This is the upper of two springs that centre a skateboard truck's steering and carry the rider.

- It sits round a 9.52 mm steel pin.
- Upper end: a steel cup with an inside bend of 2.4 mm and a rim 26.4 mm across inside.
- Lower end: a flat seat in an aluminium ring, 25.4 mm across with a 1.5 mm corner radius. The ring's opening for the pin takes the middle 16.6 mm out of this seat.
- Distance between the two faces: 11 mm as shipped. A nut can take out about 1 mm more to stiffen the ride.
- The ring tilts up to 18° each way and must be pushed back to the middle, without wobble at speed.
- Thrust along the pin: about 1,300 N in a landing.
- Used outdoors all year. 50,000 needed annually.

At 18° the edge of a 25 mm bushing moves 12.5 sin 18° = 3.9 mm, in a gap of only 11 mm. Rubber can take that and damps the wobble too. I choose polyurethane of 90 Shore A, poured hot and cured in its mould.

It is moulded 12 mm tall, so it goes in with 1 mm of squeeze and still presses when the ring tilts away a little. A landing puts 1,300 N on about 417 mm² of rubber, or 3.1 MPa. On the ring only the rubber outside the 16.6 mm opening bears, about 274 mm², so the pressure there is 4.7 MPa.

The shape is nearly a straight barrel, 25 mm in the ring and 24.6 mm in the cup, which keeps as much rubber as the seats allow. Edge radii of 1.5 and 2.2 mm suit the two seats. The 9.7 mm bore opens slightly towards the cup for draft.

The part in FreeCAD (millimetres):

```python
"""Board bushing, drawn upside down: the end for the steel cup is at z = 0, the end for the ring on top."""

import FreeCAD as App
import Part
from FreeCAD import Vector

BUSH_D, BUSH_BORE, BUSH_DRAFT, BUSH_BAND, BUSH_EDGE, BUSH_FOOT = 25, 9.7, 0.15, 2.5, 1.5, 2.2
BARREL_H, BARREL_D = 11, 24.6  # fitted height and small end
PRELOAD = 1  # free height over the fitted one
height = BARREL_H
small_d = BARREL_D


def outer_edge(shape, z):
    circles = [
        e for e in shape.Edges
        if isinstance(e.Curve, Part.Circle) and abs(e.Curve.Center.z - z) < 1e-6
    ]
    return max(circles, key=lambda e: e.Curve.Radius)


top = height + PRELOAD
band_r = BUSH_D / 2 - BUSH_DRAFT * BUSH_BAND / top
profile = Part.makePolygon([
    Vector(BUSH_BORE / 2 + BUSH_DRAFT, 0, 0),
    Vector(small_d / 2, 0, 0),
    Vector(band_r, 0, top - BUSH_BAND),
    Vector(BUSH_D / 2, 0, top),
    Vector(BUSH_BORE / 2, 0, top),
    Vector(BUSH_BORE / 2 + BUSH_DRAFT, 0, 0),
])
bush = Part.Face(profile).revolve(Vector(0, 0, 0), Vector(0, 0, 1), 360)
bush = bush.makeFillet(BUSH_FOOT, [outer_edge(bush, 0)])
bush = bush.makeFillet(BUSH_EDGE, [outer_edge(bush, top)])

result = bush
Part.show(result)
```
